A hand-tightened screw locks the removable yoke of a transformer, and this is its metal core. Measure from the case face on which the grip bears. The stud crosses 32 mm of plastic through holes of at least 5.2 mm. Beyond that it enters a brass M5 x 0.8 thread that runs from 33 to 38 mm. On the other side a plastic grip, 9.5 mm high, surrounds it; the grip is 7.6 mm across for the first 3.5 mm and 11.2 mm above that, where flutes 0.3 mm deep run round it, and it must neither turn nor pull off. The yoke loads the stud crosswise with up to 115 N. Indoor air; 40,000 pieces a year.

At 40,000 a year a headed blank wastes no steel, where turning from 7.5 mm bar would cut about half of it away. I choose C10C, zinc plated, with the knurl and the M5 thread rolled on.

The shank reaches 39 mm, so the brass thread is engaged over its full 5 mm with the 0.5 mm end chamfer outside it. The load shears the stud in two places: 57 N over about 20 mm2 is under 3 MPa. Bending asks more: at worst the 115 N sits midway between supports 32 mm apart, and 920 Nmm over a section modulus of 12.3 mm3 is 75 MPa. C10C yields at about 200 MPa or more, so 5 mm is ample.

A collar 7.5 mm across and 2.5 mm high anchors the grip. It starts 5 mm above the case face, inside the grip's wide part, which leaves about 1.5 mm of plastic round it. Its knurl, drawn smooth here, carries the torque. The small head needs only two blows.

The part in FreeCAD (millimetres):

```python
"""Stud. Thumb screw's steel part; the knob bears on z = 0."""

import FreeCAD as App
import Part
from FreeCAD import Vector

THICK = 32
SCREW_D = 5
KNOB_H = 9.5
NECK_H = 3.5
DISH_DEEP = 0.5
NUT_NECK_H = 1
STUD_L = THICK + NUT_NECK_H + KNOB_H - NECK_H
STUD_COLLAR_D = 7.5
STUD_COLLAR_Z = 5
STUD_COLLAR_H = 2.5

stud = Part.makeCylinder(SCREW_D / 2, STUD_L + KNOB_H, Vector(0, 0, -STUD_L))
stud = stud.makeChamfer(DISH_DEEP, [e for e in stud.Edges if isinstance(e.Curve, Part.Circle)])

# knurled to key the knob, drawn smooth
collar = Part.makeCylinder(STUD_COLLAR_D / 2, STUD_COLLAR_H, Vector(0, 0, STUD_COLLAR_Z))
stud = stud.fuse(collar).removeSplitter()
collar_edges = [
    e for e in stud.Edges
    if isinstance(e.Curve, Part.Circle)
    and STUD_COLLAR_Z - 0.01 < e.CenterOfMass.z < STUD_COLLAR_Z + STUD_COLLAR_H + 0.01
]
stud = stud.makeFillet(0.3, collar_edges)

result = stud
Part.show(result)
```
